- Closes one end of a belt-driven linear module and houses the belt's return pulley. Datum: x outward from the profile's end face, y from the middle, z up from the bed.
- Profile: 75 wide, 78 high. M5 threads at y ±28, z 6.5 and y ±29.5, z 71; 4 mm dowels at y ±24.5, z 23.
- Belt: 40 wide, cords at z 17.5 and 60.5.
- Pulley: 46 diameter, 44 wide, lowered in from above with a spacer on each side, 46.8 over all. Its standing 15 mm shaft, 71 long, lies at z 39 and slides from x 45 to 52.
- Two M5 screws at y ±29.5, z 39 draw the shaft toward an 8 mm end plate on x 89. Load 3.3 kN.
- A cap on each side covers the shaft: two M5, level, 58 apart, about x 48.5, z 39, reaching 5 mm into the block.
- Three M4 buffers face the profile at z 69.7, 14 apart; the top cover is screwed to the outer two threads from behind.
- A dust strip's end is clamped at z 73 by two M4, 14 apart, at x 13.5.
- 300 a year, dusty halls.

The end plate pushes this block against the profile, so belt tension only compresses it. Two side walls of 14 mm carry 3.3 kN at under 3 MPa, even beside the shaft's slots. That allows 6061-T6, milled from solid and anodised.

One pocket, 47 wide and open at the top and outer end, lets the pulley in with 1.5 mm at each side; its spacers fill that but for 0.2 mm of float in all. Its 8.5 mm corners suit a stiff cutter for the 66 mm depth. The inner wall stays 18 mm thick for the threads that buffers and cover share, with two 45 x 6 windows for the belt.

The shaft's slots are 15.1 high and give 7 mm of take-up. Clearance holes from the outer end lead the tension screws to the shaft. The outer cap threads break into these holes 5.25 mm from the side, so a cap screw that reaches more than 5 mm in can jam a tension screw. The four profile screws sit deep, on seats at x 20, and are reached through 9 mm bores that the end plate later covers. Two pressed dowels fix the block's position. A shelf at z 73 takes the strip's end.

The part in CadQuery (millimetres):

```python
"""Idler block."""

import math
import cadquery as cq

PITCH = {3: 0.5, 4: 0.7, 5: 0.8, 6: 1.0}
CORE = {3: 2.5, 4: 3.3, 5: 4.2, 6: 5.0}
CLEAR = {3: 3.4, 4: 4.5, 5: 5.5, 6: 6.6}
RUN_OUT = 2  # pitches of core hole under a blind thread
PRESS = 0.02  # holes of pressed pins and bearings are so much under size
WIDTH = 75
HEIGHT = 78
SIDE = WIDTH / 2
PORTS = ((28, 6.5), (29.5, 71))
DOWEL_Y, DOWEL_Z, DOWEL_D, DOWEL_L = 24.5, 23, 4, 12
END_L = 97
PLATE_T = 8
BLOCK_L = END_L - PLATE_T
AXIS_X, AXIS_Z = END_L / 2, 39
POCKET_W, POCKET_X, POCKET_Z, POCKET_R = 47, 18, 12, 8.5
STEP_Z, STEP_R = 64.5, 3.2  # tighter corners for the cover's lug
SHELF_X, SHELF_Z = 2.5, 73  # seat of the strip's end
WINDOW_W, WINDOW_H, WINDOW_L, WINDOW_ZS = 45, 6, 23, (18, 60)  # belt windows
BOLT_SEAT = 20
BOLT_BORE = 9
PLATE_SCREW_Y = 29.5  # level with the pulley's axis
BUFFER_PITCH = 14
BUFFER_Z = 69.7
CAP_SCREW_R = 29
TAKE_UP = 7
TAKE_UP_PLAY = 0.1
AXLE_D = 15
IDLER_CAP_THREAD = 6.5
STRIP_SCREW_X = 13.5
STRIP_SCREW_Y = 7
STRIP_THREAD = 7.5
UP = (0, 0, 1)
RIGHT = (1, 0, 0)
LEFT = (-1, 0, 0)
BOTH = (-1, 1)


def drilled(body, points, way, d, depth):
    """Holes from points on a face that looks the given way."""
    for p in points:
        body = body.cut(cq.Workplane(cq.Plane(origin=p, normal=way)).circle(d / 2).extrude(-depth))
    return body


def tapped(body, points, way, m, depth):
    """Blind threads with their core holes."""
    body = drilled(body, points, way, m, depth)
    return drilled(body, points, way, CORE[m], depth + RUN_OUT * PITCH[m])


def reamed(body, points, way, d, depth):
    """Blind reamed holes; the drill goes a little deeper than the reamer."""
    r = round(d - 0.2, 1) / 2
    body = drilled(body, points, way, d, depth)
    body = drilled(body, points, way, 2 * r, depth + 0.55)
    inward = cq.Vector(way) * -1
    for p in points:
        end = cq.Vector(p) + inward * (depth + 0.55)
        tip = cq.Solid.makeCone(r, 0, r / math.tan(math.radians(70)), end, inward)
        body = body.cut(cq.Workplane(obj=tip))
    return body


def ports(x):
    return [(x, side * y, z) for side in BOTH for y, z in PORTS]


def dowels(x):
    return [(x, side * DOWEL_Y, DOWEL_Z) for side in BOTH]


def cap_screws(side):
    return [(AXIS_X + k * CAP_SCREW_R, side * SIDE, AXIS_Z) for k in BOTH]


def plate_screws(x):
    return [(x, side * PLATE_SCREW_Y, AXIS_Z) for side in BOTH]


def buffers(x):
    """The cover's lug is screwed into the outer two of these threads, from behind."""
    return [(x, k * BUFFER_PITCH, BUFFER_Z) for k in (-1, 0, 1)]


def strip_screws(z):
    return [(STRIP_SCREW_X, side * STRIP_SCREW_Y, z) for side in BOTH]


def end_block():
    """The block without the shaft's slots, the tension screws' holes and the caps' threads."""
    body = cq.Workplane("XY").box(BLOCK_L, WIDTH, HEIGHT, centered=(False, True, False))
    # Pulley pocket, open at the top and the outer end, the step for the cover's lug and the shelf for the strip
    for x, z, r in ((POCKET_X, POCKET_Z, POCKET_R), (POCKET_X, STEP_Z, STEP_R), (SHELF_X, SHELF_Z, STEP_R)):
        body = body.cut(
            cq.Workplane("XY", origin=(x, 0, z))
            .box(END_L, POCKET_W, HEIGHT, centered=(False, True, False))
            .edges("|Z")
            .fillet(r)
        )
    body = tapped(body, strip_screws(SHELF_Z), UP, 4, STRIP_THREAD)
    # Toward the profile
    body = body.cut(
        cq.Workplane("YZ")
        .pushPoints([(0, z) for z in WINDOW_ZS])
        .slot2D(WINDOW_W, WINDOW_H)
        .extrude(WINDOW_L)
    )
    body = drilled(body, ports(0), LEFT, CLEAR[5], BOLT_SEAT)
    body = reamed(body, dowels(0), LEFT, DOWEL_D - PRESS, DOWEL_L / 2)
    body = drilled(body, buffers(0), LEFT, 4, POCKET_X)
    # Under the end plate
    return drilled(body, ports(BLOCK_L), RIGHT, BOLT_BORE, BLOCK_L - BOLT_SEAT)


TAKE_UP_W = AXLE_D + TAKE_UP_PLAY

part = end_block()
# The shaft's slots, and the tension screws' way to them
part = part.cut(
    cq.Workplane("XZ")
    .center(AXIS_X, AXIS_Z)
    .slot2D(TAKE_UP + TAKE_UP_W, TAKE_UP_W)
    .extrude(SIDE, both=True)
)
part = drilled(part, plate_screws(BLOCK_L), RIGHT, CLEAR[5], BLOCK_L - AXIS_X)
for side in BOTH:
    part = tapped(part, cap_screws(side), (0, side, 0), 5, IDLER_CAP_THREAD)

result = part
```
